A robot's head consists of two separate eye housings, left and right of a thin vertical neck stalk. Design the piece that carries both on the stalk. The datum is the point where the stalk's axis crosses the eyes' common, horizontal tilt axis.

- Stalk: 15.96 mm diameter, from a shoulder 18 mm wide at 9 mm below the datum to 9 mm above it.
- A set screw, M5 with a 3.5 mm dog point, enters a hole in the stalk's rear at datum height and fixes the heading.
- Each eye hangs on a hollow M10 x 1 tube along the tilt axis, which starts 9 mm from the datum. A nut clamps the eye's pad against a face at 21 mm.
- Camera leads run from the stalk into both tubes.
- Each eye weighs under 0.5 kg, centred about 70 mm out.
- The eyes leave a space 20 mm high and 26 mm deep.
- 20 a year.

Three directions meet in one small space: stalk, tilt axis and set screw. A solid block holds them square to each other, so the bracket is milled from 6061-T6 bar in two set-ups and then tapped in a jig.

It measures 42 x 24 x 18 mm. The 42 mm puts the clamping faces 21 mm either side of the stalk. The other two sizes leave 1 mm all round inside the eyes.

A 16 mm bore slides over the stalk until the block sits on its shoulder, which leaves walls of 4 mm in front and behind. From each end an M10 x 1 thread runs into this bore. The tubes get 12 mm of thread, and the leads pass straight from the stalk into them. An eye's moment is only 0.5 x 9.81 x 0.07 = 0.34 N m.

The M5 thread comes in from behind. The long edges are chamfered 1 mm.

CAD program (build123d, mm):

```python
"""Head bracket."""

from build123d import *

RIGHT, BACK, UP = Vector(1, 0, 0), Vector(0, 1, 0), Vector(0, 0, 1)
LEFT = -RIGHT
UNDER = (Align.CENTER, Align.CENTER, Align.MAX)


def at(x, y, z, way=UP):
    """A place whose own +z points along way."""
    return Plane((x, y, z), z_dir=way).location


STALK_D = 16
HEAD_HALF = 21
HEAD_D = 24
HEAD_H = 18


def level(z):
    return Plane.XY.offset(z)


def drill(face, points, d, depth=400):
    """Holes from face into the piece."""
    with Locations(face), Locations(*points):
        Cylinder(d / 2, depth, align=UNDER, mode=Mode.SUBTRACT)


with BuildPart() as bracket:
    Box(2 * HEAD_HALF, HEAD_D, HEAD_H)
    chamfer(bracket.edges().filter_by(Axis.X), 1)
    drill(level(HEAD_H / 2), [(0, 0)], STALK_D)
    for way in (RIGHT, LEFT):
        drill(at(*way * HEAD_HALF, way), [(0, 0)], 10, HEAD_HALF)  # M10 x 1
    drill(at(0, HEAD_D / 2, 0, BACK), [(0, 0)], 5, HEAD_D / 2)

result = bracket.part
```
